In a tracked robot's running gear, a long steel beam hangs on fixed pins, ten per robot, and must not creep outward along them. A spacer on each pin, between beam and outer frame plate, prevents that.
- Pin: 16 mm, hardened stainless, ending flush with the frame plate's inner face.
- Gap from beam to frame plate: 15 mm.
- Beam hole 16.5; the frame plate has only a 9 mm bolt hole there.
- The nearest wheel's rim passes 16 mm from the pin's axis.
- Side thrust from the track: up to 2 kN per pin.
- It is slid on by hand and must still come off after years in mud.
- 600 a year.

A plain sleeve does the job. It is turned and parted off from 22 mm S355 bar, whose outside needs no machining, and then faced to 15 mm, because its length is what holds the beam.

The 16.5 bore leaves about a quarter of a millimetre all round the pin, so it slides on by hand. At 22 outside, it clears the passing wheel by 5 mm and still has a 2.75 mm wall. Between its chamfers its end face is 130 mm², so 2 kN presses on the beam with 15.4 MPa.

Zinc plating, 8 µm thick, protects it without changing length or bore noticeably. Both ends have 0.3 mm chamfers, so no burr keeps it from seating flat.

The part in OpenSCAD (millimetres):

```openscad
// Post sleeve.

$fn = 96;

ARM_AT = 8;
ARM_T = 12;
FRAME_AT = 35;
PIN_HOLE = 16.5;

d = 22;
bore = PIN_HOLE;
length = FRAME_AT - ARM_AT - ARM_T;
edge = 0.3;

// A sleeve, with its edges broken.
module sleeve(d, z0, z1, bore, edge) {
    ri = bore / 2;
    ro = d / 2;
    rotate_extrude()
        polygon([
            [ri + edge, z0], [ro - edge, z0],
            [ro, z0 + edge], [ro, z1 - edge],
            [ro - edge, z1], [ri + edge, z1],
            [ri, z1 - edge], [ri, z0 + edge]
        ]);
}

sleeve(d, 0, length, bore, edge);
```
